Close the underside of a toy quadcopter's pod over its reduction gear, so that fingers and grass stay out while air can pass. The pod's flat lower face is the datum, and the rotor axis the centre. A wheel 20.5 mm across turns with its underside 2.4 mm below that face, and its 2.1 mm shaft ends 3.4 mm below. A pinion 4.1 mm across, 11.7 mm inboard, ends 2.6 mm below. Screws of 1.4 mm with 2.7 mm heads go up into the pod on the arm's centreline, 12.8 mm outboard and 16.9 mm inboard. The inboard one also pulls the gear's carrier down. Each craft has four pods, so 400,000 a year.

The two gears set the outline: a teardrop with an 11.7 mm radius round the wheel and 4 mm round the pinion. With 1 mm walls that leaves about 0.4 mm beside the wheel's teeth. The cup is 4.1 mm deep with a 1.2 mm floor, 0.5 mm under the wheel and 0.3 mm under the pinion.

The shaft would touch that floor, so it runs in a 3 mm hole and ends 0.7 mm inside the outer face. Round holes of 1.5 mm let air and grit out and are too narrow for a finger: 24 in two rings under the wheel and one under the pinion's shaft, 44 mm² in all. Grass sets their size. A blade from a lawn, 2 to 4 mm wide and thin, would pass curved slots 3 mm wide and 5.6 mm long, and could reach the teeth through a 3.8 mm hole under the pinion. Holes of 1.5 mm are too small for a 2 mm blade, and none of them lies under the teeth.

An ear at each end, 2.4 mm thick, takes a screw. The head bears on the ear's underside, partly in a notch in the cup's wall, and ends 0.5 mm above the cup's lower face. I mould it in ABS, like the pod it sits on, with 1 degree of draft and a rounded lower edge.

The part in CadQuery (millimetres):

```python
"""Gear cover."""

import math
import cadquery as cq

WALL = 1.0
CASE_WALL = 1.2
DRAFT = 1
SMALL_SCREW = dict(d=1.4, head=2.7, high=1.16, pilot=1.1, clear=1.6, boss=3.0, bore=3.0)
MODULE = 0.3
PINION_TEETH = 11
GEAR_TEETH = 67
CENTRES = MODULE * (PINION_TEETH + GEAR_TEETH) / 2
COVER_H = 4.1
COVER_R = 11.7
COVER_NOSE_R = 4
OUTER_EAR, INNER_EAR, EAR_D, EAR_T = 12.8, -16.9, 3.8, 2.4
COVER_EYE_D, COVER_HOLE_D = 3, 1.5  # the small holes keep out a 2 mm blade of grass
COVER_HOLE_RINGS = [(4.5, 8), (7.5, 16)]  # radius, number of holes; inside the wheel's teeth


def polar(r, angle):
    return r * math.cos(math.radians(angle)), r * math.sin(math.radians(angle))


def teardrop(plane, r, nose_r):
    """The outline round the main gear and the pinion, about the rotor axis."""
    lean = math.degrees(math.acos((r - nose_r) / CENTRES))
    (a, b), (c, d) = polar(r, 180 - lean), polar(nose_r, 180 - lean)
    return (
        plane.moveTo(a, b)
        .threePointArc((r, 0), (a, -b))
        .lineTo(c - CENTRES, -d)
        .threePointArc((-CENTRES - nose_r, 0), (c - CENTRES, d))
        .close()
    )


def drop(r, nose_r, z0, z1, taper=0):
    less = abs(z1 - z0) * math.tan(math.radians(taper))
    outline = teardrop(cq.Workplane("XY").workplane(offset=z0), r, nose_r)
    return teardrop(outline.workplane(offset=z1 - z0), r - less, nose_r - less).loft(ruled=True)


ears = cq.Workplane("XY").pushPoints([(OUTER_EAR, 0), (INNER_EAR, 0)])
heads = cq.Workplane("XY", origin=(0, 0, -EAR_T)).pushPoints([(OUTER_EAR, 0), (INNER_EAR, 0)])
holes = [polar(r, 360 * i / count) for r, count in COVER_HOLE_RINGS for i in range(count)]
holes.append((-CENTRES, 0))

cover = (
    drop(COVER_R, COVER_NOSE_R, 0, -COVER_H, DRAFT)
    .faces("<Z")
    .edges()
    .fillet(0.9)
    .union(ears.circle(EAR_D / 2).extrude(-EAR_T))
    .cut(heads.circle((SMALL_SCREW["head"] + 0.2) / 2).extrude(EAR_T - COVER_H))
    .cut(ears.circle(SMALL_SCREW["clear"] / 2).extrude(-COVER_H, combine=False))
    .cut(drop(COVER_R - WALL, COVER_NOSE_R - WALL, 0, CASE_WALL - COVER_H, DRAFT))
    .cut(
        cq.Workplane("XY", origin=(0, 0, -COVER_H))
        .circle(COVER_EYE_D / 2)
        .pushPoints(holes)
        .circle(COVER_HOLE_D / 2)
        .extrude(CASE_WALL)
        if False
        else cq.Workplane("XY", origin=(0, 0, -COVER_H))
        .pushPoints(holes)
        .circle(COVER_HOLE_D / 2)
        .extrude(CASE_WALL)
    )
    .cut(cq.Workplane("XY", origin=(0, 0, -COVER_H)).circle(COVER_EYE_D / 2).extrude(CASE_WALL))
)

result = cover
```
